- Four of these run along the corners of a wafer cassette in a spinning rotor. They guide it as it slides in, and tie the rotor's two discs together.
- Discs: 316L, faces 160 mm apart. The joints to them must leave no crevice. The disc that the cassette enters by has an 8 mm hole at each guide's inner corner, centred 2 mm in from both of the guide's faces.
- Cassette corners, square, from the rotor's axis: upper (±87, 72.5), lower (±49.5, -94.5). The room left for the cassette is to end at (±88, 74) and (±50.1, -94.5).
- Speed: 2,800 rpm. Besides its own pull, a guide may take 135 N from a badly loaded cassette.
- The rotor's rim is at 133 mm radius; nothing may pass it.
- Sprayed with deionized water, then dried in nitrogen at up to 90 °C. No water may stay trapped.
- 1,200 a year.

A square corner to be guided on two faces calls for an angle, and stock angle needs only a saw and a drill. I take 25.4 × 25.4 × 3.2 mm in 316L, which welds to the discs and can be electropolished with them, cut to 160 mm. It must be laser-fused angle, with an inner radius of 0.5 mm at most, as the cassette's lower corners have only 0.6 mm beside them. Rolled angle has a root radius of about 3 mm: the lower corners would ride 1.2 mm up on it, and the upper ones, which need 0.8 mm of height there, would have 0.3 mm left. The cassette would jam.

Its own weight is the real load. At 0.195 kg and 109 mm from the axis it pulls outward with 0.195 × 0.109 × 293² = 1.8 kN. Built in at both ends, the moment is 1,830 × 160 / 12 = 24,400 N mm. Over a section modulus of about 350 mm³ that is 70 MPa, well under the yield of 316L. The cassette's 135 N adds little.

Spin drives water into the inner corner, where it would stay. Three 5 mm holes in each leg, 4 mm from the corner and 40 mm apart, let it fly out. They stay clear of the ends, where the bending is greatest. They also begin 1.5 mm from the corner, so a bead of water stays behind them. It runs along the corner and out through the 8 mm hole in the entry disc, which reaches 4 − 2.8 = 1.2 mm past the corner.

CAD program (OpenSCAD, mm):

```openscad
// Cassette guide, lying as the one at (-50.1, -94.5) does.
// The origin is its inner corner, not the rotor's axis; z runs along the guide, from disc to disc.

$fn = 96;

GUIDE_L = 160;
GUIDE_LEG = 25.4;
GUIDE_T = 3.2;
VENT_D = 5;
VENT_POS = 4;  // from the inner corner to the vents' axes
eps = 0.5;

t = GUIDE_T;
leg = GUIDE_LEG - GUIDE_T;

module plate(points, t) {
    linear_extrude(height = t)
        polygon(points);
}

// A hole through a wall, from its outer face along +z
module drilled_through(d, wall) {
    translate([0, 0, -eps])
        cylinder(d = d, h = wall + 2 * eps);
}

module guide_vents() {
    for (i = [1, 2, 3]) {
        translate([VENT_POS, -GUIDE_T, GUIDE_L * i / 4])
            rotate([-90, 0, 0])
                drilled_through(VENT_D, GUIDE_T);
        translate([-GUIDE_T, VENT_POS, GUIDE_L * i / 4])
            rotate([0, 90, 0])
                drilled_through(VENT_D, GUIDE_T);
    }
}

difference() {
    plate([[0, 0], [0, leg], [-t, leg], [-t, -t], [leg, -t], [leg, 0]], GUIDE_L);
    guide_vents();  // water is thrown out through these
}
```
